We need the first pinion of a servo gear train, fixed on the motor's shaft. Heights are from the top of the plate that the motor hangs under.

- Shaft: 1.2 mm, with a straight knurl 1.28 mm over its crests from 0.2 to 1.8 mm. The pinion must stay on by the knurl alone.
- It drives a hardened 21-tooth wheel: module 0.3, 20 degrees, profile shift −0.3, all backlash already cut into it. Centre distance 4.5 mm; the wheel's teeth lie between 0.3 and 1.75 mm.
- Another wheel passes overhead at 2.15 mm.
- Reduction 2.33 to 1. Up to 43,000 rpm, and 10 mN m at stall, greased.

3,000 a year.

A ratio of 2.33 against 21 teeth means nine teeth of module 0.3, which also gives the 4.5 mm centre distance. So few teeth are weak at the root. A profile shift of +0.3 matches the wheel's −0.3 and moves the root out by 0.09 mm, leaving 0.46 mm of metal between root and bore.

The tooth load is small: 10 mN m / 1.35 mm = 7.4 N. The grip on the shaft decides the material. The pinion is turned and hobbed from heat-treated 42CrMo4 and stays at 30 HRC, so the knurl can bite into its plain 1.2 mm bore; a fully hard bore would resist it or crack.

It is 1.6 mm wide, the length of the knurl. That covers the wheel's teeth at both ends and stays 0.35 mm under the wheel overhead.

The model, in build123d:

```python
"""Motor pinion; z = 0 is its lower end, 0.2 mm above the top of the motor's plate."""

from collections import namedtuple
from math import acos, cos, degrees, pi, radians, sin, tan
from build123d import *

MOTOR_SHAFT_D = 1.2
Gear = namedtuple("Gear", "module teeth shift backlash pressure_angle", defaults=(0, 20))
MOTOR_PINION = Gear(0.3, 9, 0.3)
MOTOR_PINION_WIDTH = 1.6
MOTOR_PINION_BORE = MOTOR_SHAFT_D


def polar(radius, angle, about=(0, 0)):
    return about[0] + radius * cos(radians(angle)), about[1] + radius * sin(radians(angle))


def tip_d(gear):
    return gear.module * (gear.teeth + 2 + 2 * gear.shift)


def half_tooth(gear, radius):
    """Half the angle that an involute tooth takes up at that radius, in degrees."""
    pressure, pitch_r = radians(gear.pressure_angle), gear.module * gear.teeth / 2
    thickness = gear.module * (pi / 2 + 2 * gear.shift * tan(pressure)) - gear.backlash
    roll = acos(min(1, pitch_r * cos(pressure) / radius))
    return degrees(thickness / (2 * pitch_r) + tan(pressure) - pressure - tan(roll) + roll)


def gear_outline(gear):
    """Involute teeth with round roots; the first tooth lies on +x."""
    tip, pitch = tip_d(gear) / 2, 360 / gear.teeth
    root = tip - 2.25 * gear.module
    base = gear.module * gear.teeth / 2 * cos(radians(gear.pressure_angle))
    foot = max(base, root + 0.2 * gear.module)
    flank = [(r, half_tooth(gear, r)) for r in (foot + (tip - foot) * k / 4 for k in range(5))]
    with BuildSketch() as outline:
        with BuildLine():
            for middle in (k * pitch for k in range(gear.teeth)):
                rising = [polar(r, middle - half) for r, half in flank]
                falling = [polar(r, middle + half) for r, half in reversed(flank)]
                Spline(*rising)
                ThreePointArc(rising[-1], polar(tip, middle), falling[0])
                Spline(*falling)
                ThreePointArc(falling[-1], polar(root, middle + pitch / 2), polar(foot, middle + pitch - flank[0][1]))
        make_face()
    return outline.sketch


teeth = gear_outline(MOTOR_PINION)
with BuildPart() as pinion:
    extrude(teeth, MOTOR_PINION_WIDTH)
    Hole(MOTOR_PINION_BORE / 2)

result = pinion.part
```
